Behind the printed film of a control panel, a clear pane closes the film's openings over the display and five lamps, so that wiping liquid stays out. It is stuck to the film and lies in a housing seat 80.4 × 38.4 mm and 1 mm deep. With the display's middle as origin, the seat's centre is 8 mm up the panel. The film is open 66 × 13.5 mm at the display and 2.5 mm round at the lamps, which sit at x 0, ±15 and ±30, height 24. Four round keys, 10 mm across, lie at x ±15 and ±30, height 16. Their switches come up through the seat, and the film over them must flex freely. Quantity: 1,500 a year.

The pane has to cover the lamps and the display but leave the four keys between them free. Clear polycarbonate 1 mm thick fills the seat flush, so the film lies flat over it. The outline is 80 × 38 mm, 0.2 mm clear on each side.

Each pair of keys gets one slot, 28 × 13 mm. Its round ends leave 1.5 mm of loose film beside the pads. The slots are centred at height 15, 1 mm below the keys. That gives 0.5 mm of free film above the pads and 2.5 mm below. Centred on the keys, they would come within 0.25 mm of the lamp openings; now 1.25 mm is left there for glue. Towards the display opening 1.75 mm remains.

Flat and without small holes, it is die cut from sheet.

CAD program (build123d, mm):

```python
"""Window pane."""

from build123d import *

def pairs(*spots):
    """Each spot and its mirror image across the middle."""
    return [(side * x, y) for x, y in spots for side in (-1, 1)]


KEY_W = 10
ZONE_PITCH = 15
ZONE_V = 16
PANE_W, PANE_H, PANE_V, PANE_T = 80, 38, 8, 1
KEY_RELIEF = 1.5

with BuildPart() as pane:
    with BuildSketch():
        with Locations((0, PANE_V)):
            RectangleRounded(PANE_W, PANE_H, 2)
        with Locations(*pairs((1.5 * ZONE_PITCH, ZONE_V - 1))):  # the timer keys' reliefs, clear of the lamps
            SlotCenterToCenter(ZONE_PITCH, KEY_W + 2 * KEY_RELIEF, mode=Mode.SUBTRACT)
    extrude(amount=PANE_T)

result = pane.part
```
